One of a mirrored pair of members that join a pot to its grip, side by side. The datum is the centre of the pot's floor: x toward the grip, y to the back, z up.

- Pot: a flat, about 27 × 38 mm, centred at (64, −40, 23). It faces 32° to the front of x and 32° downward. The wall is 0.7 mm steel.
- Grip: its front face is centred at (428, 0, 138), and its axis rises 14.5°. The bore is 10.7 mm across and 55 mm deep, shared with the mirrored member.
- The plane y = 0 divides the pair.
- A latch 13 mm wide comes down over the gap between the pair, to (134, 0, 66).
- Load on each: 2.3 N·m at the grip from the pot's weight; 100 N of pull when the pot snags.
- The pot is at 300 °C and the hand is bare.
- 20,000 of this hand a year.

Little heat should travel and 2.3 N·m must be carried, which points to a thin solid rod. At 5 mm its section modulus is 12.3 mm³, so it sees 190 MPa; S355 has 355 and welds well.

From the grip the rod runs 165 mm against its partner, then turns out 6° into a fork. Beside the latch's end the fork is about 29 mm wide inside. Bends of 80 mm radius, with straights between them, suit a CNC wire bender.

Both ends are pressed to 9.8 × 2 mm, which keeps the rod's cross-section area. The lower one is a 30 mm pad that lies on the pot's flat and is TIG welded all round, to spread the load; a 100 N pull still dents the thin sheet there, by estimate. The upper one is a 20 mm tang. Back to back, two tangs measure 10.6 mm over their corners and enter the 10.7 mm bore, where their flats key in epoxy against turning.

The part in FreeCAD (millimetres):

```python
"""Front rod."""

from math import cos, radians, sin, tan

import FreeCAD as App
import Part
from FreeCAD import Vector

WALL_R = 84
BOWL_CORNER = 46  # it leaves a flat floor
ROD_D = 5
HANDLE_SLOPE = 14.5
GRIP_AT = Vector(428, 0, 138)  # middle of the grip's front face
THROAT = 165  # from the grip to where the rods part
FORK_ANGLE = 6
ROD_BEND = 80
PAD_AZIMUTH, PAD_DIP = 32, 32  # where a rod lies on the bowl's round corner
SEAT_DEPTH = 2  # a flat pressed into the wall there, for the pad to lie on
PAD_L, TANG_L = 30, 20  # a rod's flattened ends, on the bowl and in the grip
FLAT_W, FLAT_T, FLAT_RUNOUT = 1.96 * ROD_D, 0.4 * ROD_D, 1.2 * ROD_D
ROD_SEAT = 55
HANDLE_X = Vector(0, 1, 0)
HANDLE_Z = Vector(cos(radians(HANDLE_SLOPE)), 0, sin(radians(HANDLE_SLOPE)))


def plane(origin, x_dir, normal):
    """The placement with its x along x_dir and its z along normal."""
    return App.Placement(origin, App.Rotation(x_dir, normal.cross(x_dir), normal, "ZXY"))


def rod_seat(side):
    """The flat on the bowl that a rod lies on: its origin, and its normal out of the wall; side -1 is the front."""
    radial = Vector(cos(radians(PAD_AZIMUTH)), side * sin(radians(PAD_AZIMUTH)), 0)
    normal = radial * cos(radians(PAD_DIP)) - Vector(0, 0, sin(radians(PAD_DIP)))
    origin = radial * (WALL_R - BOWL_CORNER) + Vector(0, 0, BOWL_CORNER) + normal * (BOWL_CORNER - SEAT_DEPTH)
    return origin, normal


def rod_layout(side):
    """The pad's plane and the rod's corners, from the bowl to the grip; side -1 is the front rod."""
    origin, normal = rod_seat(side)
    middle = origin + normal * (ROD_D / 2)
    throat, end = (GRIP_AT + HANDLE_X * (side * ROD_D / 2) + HANDLE_Z * z for z in (-THROAT, ROD_SEAT))
    fork = HANDLE_X * (side * sin(radians(FORK_ANGLE))) - HANDLE_Z * cos(radians(FORK_ANGLE))
    knee = throat + fork * ((middle - throat).dot(normal) / fork.dot(normal))
    rise = (knee - middle).normalize()
    pad = plane(middle - rise * (PAD_L / 2), normal, rise)
    return pad, [pad.Base, knee, throat, end]


def rounded_path(points, radius):
    """A wire through the points, with an arc at each inner corner."""
    edges = []
    start = points[0]
    for before, corner, after in zip(points, points[1:], points[2:]):
        back = (before - corner).normalize()
        ahead = (after - corner).normalize()
        half_turn = (ahead.getAngle(back * -1)) / 2
        arc_start = corner + back * (radius * tan(half_turn))
        arc_end = corner + ahead * (radius * tan(half_turn))
        arc_middle = corner + (back + ahead).normalize() * (radius / cos(half_turn) - radius)
        edges.append(Part.LineSegment(start, arc_start).toShape())
        edges.append(Part.Arc(arc_start, arc_middle, arc_end).toShape())
        start = arc_end
    edges.append(Part.LineSegment(start, points[-1]).toShape())
    return Part.Wire(edges)


def flat_end(tip, length):
    """A rod's end, from the plane of its tip along z, pressed flush to the side of -x."""
    x0, x1 = -ROD_D / 2, -ROD_D / 2 + FLAT_T
    y = FLAT_W / 2
    flat = Part.makeBox(FLAT_T, FLAT_W, length, Vector(x0, -y, 0))
    flat.Placement = tip
    section = Part.makePolygon(
        [
            Vector(x0, -y, length),
            Vector(x1, -y, length),
            Vector(x1, y, length),
            Vector(x0, y, length),
            Vector(x0, -y, length),
        ]
    )
    section.Placement = tip
    round_section = Part.Wire(Part.makeCircle(ROD_D / 2, Vector(0, 0, length + FLAT_RUNOUT)))
    round_section.Placement = tip
    runout = Part.makeLoft([section, round_section], True, True)
    return flat.fuse(runout)


side = -1

pad, corners = rod_layout(side)
tang = plane(corners[-1], HANDLE_X * side, HANDLE_Z * -1)
neck = App.Placement(pad.multVec(Vector(0, 0, PAD_L + FLAT_RUNOUT)), pad.Rotation)
path = rounded_path(
    [neck.Base, *corners[1:-1], tang.multVec(Vector(0, 0, TANG_L + FLAT_RUNOUT))], ROD_BEND
)

profile = Part.Wire(Part.makeCircle(ROD_D / 2))
profile.Placement = neck
rod = path.makePipeShell([profile], True, False)
rod = rod.fuse(flat_end(pad, PAD_L)).fuse(flat_end(tang, TANG_L))

result = rod
Part.show(result)
```
